At the end of each support leg of a pallet stacker, a pair of load rollers rocks a few degrees about a cross pin that carries 8.6 kN. Measured from the leg's middle, two links 8 mm thick are centred 40 mm out and two fixed cheeks 10 mm thick are centred 50 mm out, all with reamed 20 mm holes, and a 2 mm shim ring of 28 mm outside diameter lies against each cheek's outer face. The pin must come out sideways for service near a dusty floor; when the fork is down, its side walls stand 84 mm from the middle, beyond 61 mm nothing may rise more than 16 mm above the pin's axis, and the yearly need is 120.

The links sit right beside the cheeks, so the pin is bent over a lever of only 10 mm. Half the load, 4.3 kN, makes 43 N·m, and a 20 mm pin sees 55 MPa. C45 bar carries that easily.

The pin is turned 0.05 mm under 20 mm, so it slips through the reamed holes and the links can rock on it. A head of 28 mm diameter and 3 mm height stops it on one side. On the other a groove for a standard circlip starts 114.2 mm from the head, just past the cheeks and both shims. The groove lies outside the supports, where the pin isn't bent.

Overall it is 121 mm long and ends within 61 mm of the leg's middle. A lowered fork leaves only 24 mm beside the head, so for service the fork is raised and propped, and the leg jacked up, before the pin is drawn. Zinc plating protects it near the floor, and a 0.5 mm chamfer leads it in.

The model, in CadQuery:

```python
"""Bogie pin."""

import cadquery as cq

CIRCLIP = {16: (15.2, 1, 1.1), 20: (19, 1.2, 1.3), 25: (23.9, 1.2, 1.3), 30: (28.6, 1.5, 1.6), 40: (37.5, 1.75, 1.85)}  # DIN 471: groove, ring, slot
LEAD = 0.5  # lead-in chamfer
RUN = 0.05  # taken off a pin that runs or slips in a reamed hole
SHIM = 2  # a pack of DIN 988 rings, chosen on assembly to take up what a weldment is off
LEG_W = 90
CHEEK_T = 10
AXLE_D = 20
BOGIE_GRIP = LEG_W + 2 * (CHEEK_T + SHIM)


def turned(*profile):
    """A round piece from its half section (radius, z)."""
    return cq.Workplane("XZ").polyline(profile).close().revolve(360, (0, 0, 0), (0, 1, 0))


def pin_section(d, grip, head_d, head_h):
    """A headed pin: the head's underside on z = 0, a circlip groove past the grip."""
    r, (groove, _, slot) = (d - RUN) / 2, CIRCLIP[d]
    end = -grip - slot - 2.5
    return [(0, end), (r - LEAD, end), (r, end + LEAD), (r, -grip - slot), (groove / 2, -grip - slot), (groove / 2, -grip), (r, -grip), (r, 0),
            (head_d / 2, 0), (head_d / 2, head_h - LEAD), (head_d / 2 - LEAD, head_h), (0, head_h)]


result = turned(*pin_section(AXLE_D, BOGIE_GRIP + 0.2, 28, 3))
```
